Behind a forklift valve's tilt spool, this part holds two small switches that report the tilt direction. From the spool's axis on the iron body's rear face, with "in" toward the lift spool, M6 threads lie 14 mm in and 23 mm up, 14 mm out and 23 mm down, and 18 mm in and 10 mm up; each presses a switch housing, which reaches 25.5 mm in and 31 mm up and down, onto this part with 3.3 kN. A slot along the housing, at least 18 mm wide, centred on the spool's axis and open below, leaves room for the switches and the wall that carries them. A 25 mm gland boss passes through, a separate casting that may stand proud begins 20 mm out, and a 34 mm socket must reach a cartridge 30 mm in and 25 mm down. The switches, 10 mm wide and centred under the spool, take M3 screws 19 and 37 mm down, at 36 and 64 mm behind the face, with clinch nuts that are pressed into 4.2 mm holes in this part; their two cable sleeves need ties 22 mm in, 45 mm down and 50 mm behind. Yearly need: 3,000.

A single blank of 2 mm S355, laser cut and bent twice, gives the housing a flat base and the switches a wall. The foot follows the housing's outline, so the clamping force passes straight into the iron, and it leaves the cartridge free for its socket. On the outer side it stops at 19.5 mm, 0.5 mm short of the next casting, which could otherwise tilt it.

The upright stands 5 mm beside the spool's axis, against the switches' flanks, and is 73 mm high. Up to 27 mm it is only 12 mm wide, because in the flat blank it has to run past the foot. Above that it widens to 33 mm and reaches both rows of screws. These holes are drilled after bending, so an error in the bend does not shift the switches along the spool.

A 12 mm tab, bent out of the upright's edge with 2 mm of relief on each side, takes the cables. A slot parts it into two bridges, one for each sleeve. Zinc plating keeps off rust.

The part in FreeCAD (millimetres):

```python
"""Switch carrier."""

import FreeCAD as App
import Part
from FreeCAD import Vector

LENGTH = 140
BODY_W = 158
TILT_X = 138
TILT_ROLLERS = (181, 199)
GLAND_BOSS = 25
SHEET = 2
REBATE_X = BODY_W - TILT_X - 0.5
HOUSING_SCREWS = [(14, 23), (-14, -23), (18, 10)]
HOUSING_OUTLINE = [(-21.5, -31), (12, -31), (12, -16), (25.5, 0), (25.5, 17), (21, 31), (7, 31), (2, 18), (-17, 16),
                   (-17, -12), (-21.5, -17)]  # it leaves room for a socket on the cartridge
BEND_R = 2
GLAND_HOLE = GLAND_BOSS + 0.6
M6_CLEAR = 6.6
CLINCH_HOLE = 4.2
CARRIER_X, CARRIER_LOW, CARRIER_LEG, CARRIER_TOP, CARRIER_STEP, CARRIER_L = -5, -45, -33, -12, 27, 73
APRON = [(CARRIER_X + BEND_R + SHEET, CARRIER_LOW), (11, CARRIER_LOW), (11, -14), (CARRIER_X + BEND_R + SHEET, -14)]
MINI_ROLLER = 5
MINI_HOLES = (-19, -37)
MINI_Z = [TILT_ROLLERS[0] - MINI_ROLLER - LENGTH, TILT_ROLLERS[1] + MINI_ROLLER - LENGTH]
ARM_W = 12
TIE_BACK = 6
TIE_NOTCH_W = 5
TIE_NECK = 9
TAB_ROOT, TAB_Z, TAB_TIP = -41, sum(MINI_Z) / 2, 28  # the tab holds the switches' cable sleeves
TIE_SLOT = 2.5


def prism(outline, height, corner=0):
    points = [Vector(x, y, 0) for x, y in outline]
    piece = Part.Face(Part.makePolygon(points + points[:1])).extrude(Vector(0, 0, height))
    if corner:
        piece = piece.makeFillet(corner, [e for e in piece.Edges if abs(e.CenterOfMass.z - height / 2) < 1e-3])
    return piece


def angle_strip(foot, leg, width):
    """A strip that runs along x from its bend at the origin, and there turns up along y."""
    strip = prism([(0, 0), (foot, 0), (foot, SHEET), (SHEET, SHEET), (SHEET, leg), (0, leg)], width)
    for at, radius in ((0, BEND_R + SHEET), (SHEET, BEND_R)):
        bend = Vector(at, at, width / 2)
        strip = strip.makeFillet(radius, [e for e in strip.Edges if (e.CenterOfMass - bend).Length < 1e-3])
    return strip


def tie_notch(z, height):
    """A rounded cutter through the arm, centred at that height."""
    notch = Part.makeBox(TIE_NOTCH_W, 2 * SHEET, height,
                         Vector(TAB_TIP - TIE_BACK - TIE_NOTCH_W / 2, CARRIER_LOW - SHEET, z - height / 2))
    return notch.makeFillet(0.5, [e for e in notch.Edges if abs(e.CenterOfMass.y - CARRIER_LOW) < 1e-3])


def tie_notches(slot):
    """They keep a cable tie in its place on an arm that runs along x."""
    pitch = (TIE_NECK + TIE_NOTCH_W) / 2
    return [tie_notch(TAB_Z - pitch, TIE_NOTCH_W), tie_notch(TAB_Z + pitch, TIE_NOTCH_W), tie_notch(TAB_Z, slot)]


def tie_arm():
    """A strip that is bent from the upright, and ends along x."""
    x, y = CARRIER_X - SHEET, CARRIER_LOW - SHEET / 2
    arm = angle_strip(TAB_TIP - x, TAB_ROOT - y, ARM_W)
    arm.translate(Vector(x, y, TAB_Z - ARM_W / 2))
    arm = arm.makeFillet(SHEET, [e for e in arm.Edges if abs(e.CenterOfMass.x - TAB_TIP) < 1e-3
                                 and abs(e.CenterOfMass.y - CARRIER_LOW) < 1e-3])
    return arm.cut(tie_notches(TIE_SLOT))


def carrier_foot():
    foot = prism(HOUSING_OUTLINE, SHEET, 6).fuse(prism(APRON, SHEET))
    cutters = [Part.makeBox(20, 200, 3 * SHEET, Vector(-REBATE_X - 20, -100, -SHEET)),
               Part.makeCylinder(GLAND_HOLE / 2, 3 * SHEET, Vector(0, 0, -SHEET))]
    cutters += [Part.makeCylinder(M6_CLEAR / 2, 3 * SHEET, Vector(x, y, -SHEET)) for x, y in HOUSING_SCREWS]
    return foot.cut(cutters).removeSplitter()


def upright():
    """It is bent up from an apron, and above step widens toward the spool to carry direction switches."""
    strip = angle_strip(SHEET - CARRIER_X, CARRIER_L, CARRIER_LEG - CARRIER_LOW)
    strip.Placement = App.Placement(Vector(CARRIER_X - SHEET, CARRIER_LEG, 0), App.Rotation(Vector(1, 0, 0), 90))
    return [strip, Part.makeBox(SHEET, CARRIER_TOP - CARRIER_LEG, CARRIER_L - CARRIER_STEP,
                                Vector(CARRIER_X - SHEET, CARRIER_LEG, CARRIER_STEP))]


carrier = carrier_foot().multiFuse(upright()).removeSplitter()
relief_h = ARM_W + 2 * SHEET
carrier = carrier.cut(Part.makeBox(ARM_W, ARM_W, relief_h, Vector(
    CARRIER_X - ARM_W / 2, TAB_ROOT - ARM_W, TAB_Z - relief_h / 2)))  # frees the tab's bend
carrier = carrier.fuse(tie_arm()).removeSplitter()
carrier = carrier.cut([Part.makeCylinder(CLINCH_HOLE / 2, 3 * SHEET, Vector(CARRIER_X - 2 * SHEET, y, z), Vector(1, 0, 0))
                       for y in MINI_HOLES for z in MINI_Z])

result = carrier
Part.show(result)
```
